- Takes charging current from a dock's sprung finger into a robot: 5 A at 29 V, several dockings a day.
- Datum: front face of a 4 mm plastic carrier plate inside the robot's skin, on the centre line.
- The skin's outside lies 16 mm in front of the datum. The contact must stand slightly proud of it.
- Opening in the skin: 31.2 × 9.2 mm, corners of 1 mm. A second contact sits 22 mm above or below.
- Carrier holes, 18 mm apart about the middle: one of 3.4 mm, and one of 6.2 mm for a 5 mm long brass sleeve.
- The cable ends in a ring lug for M3, behind the sleeve. No plastic may lie in the current's path.
- Floor dust and damp mopping nearby.
- 4,000 a year.

Five amperes need little metal, so reach and wear decide. A solid block needs no forming: it is sawn from brass flat, then drilled and tapped in a jig.

It measures 30 × 8 mm, which leaves 0.6 mm all round in the opening. The flat of its face, 29 mm wide, lets the robot park up to about 14.5 mm off centre. At 17 mm long it stands 1 mm proud of the skin. Left sharp, the edges of its front face could scratch a hand or catch a cloth out there, so they have a chamfer of 0.5 mm, cut before plating.

Two M3 threads, 18 mm apart, enter from the back. One screw holds the block to the carrier. The other clamps lug and sleeve straight against the brass, so creeping plastic cannot loosen the joint. The threads are 8 mm deep and blind, and leave more than 6 mm of solid metal behind the worn face. Nickel plating keeps that face from tarnishing.

The model, in FreeCAD:

```python
"""Charge contact. Its back lies on the datum at x = 0, and +x points out through the skin. That is the robot's rear, so REAR here is the brief's front."""

import FreeCAD as App
import Part
from FreeCAD import Vector

SIDES = (-1, 1)
PITCH = {3: 0.5, 4: 0.7, 5: 0.8, 6: 1, 10: 1.5}
REAR = Vector(1, 0, 0)
CONTACT_W = 30
CONTACT_H = 8
CONTACT_L = 17
CONTACT_PITCH = 18
CONTACT_THREAD = 8
CONTACT_EDGE = 0.5  # chamfer round the front face, which hands and cloths pass


def tapped(at, way, d, depth):
    """A blind thread, and the drilled hole that runs three pitches further."""
    core, floor = (d - PITCH[d]) / 2, depth + 3 * PITCH[d]
    thread = Part.makeCylinder(d / 2, depth, at, way)
    drilled = Part.makeCylinder(core, floor - depth, at + way * depth, way)
    tip = Part.makeCone(core, 0, 0.6 * core, at + way * floor, way)
    return thread.multiFuse([drilled, tip]).removeSplitter()


CONTACT_HOLES = [Vector(0, side * CONTACT_PITCH / 2, 0) for side in SIDES]

contact = Part.makeBox(CONTACT_L, CONTACT_W, CONTACT_H, Vector(0, -CONTACT_W / 2, -CONTACT_H / 2))
front_edges = [e for e in contact.Edges if e.CenterOfMass.x > CONTACT_L - 0.01]
contact = contact.makeChamfer(CONTACT_EDGE, front_edges)
for at in CONTACT_HOLES:
    contact = contact.cut(tapped(at, REAR, 3, CONTACT_THREAD))

result = contact
Part.show(result)
```
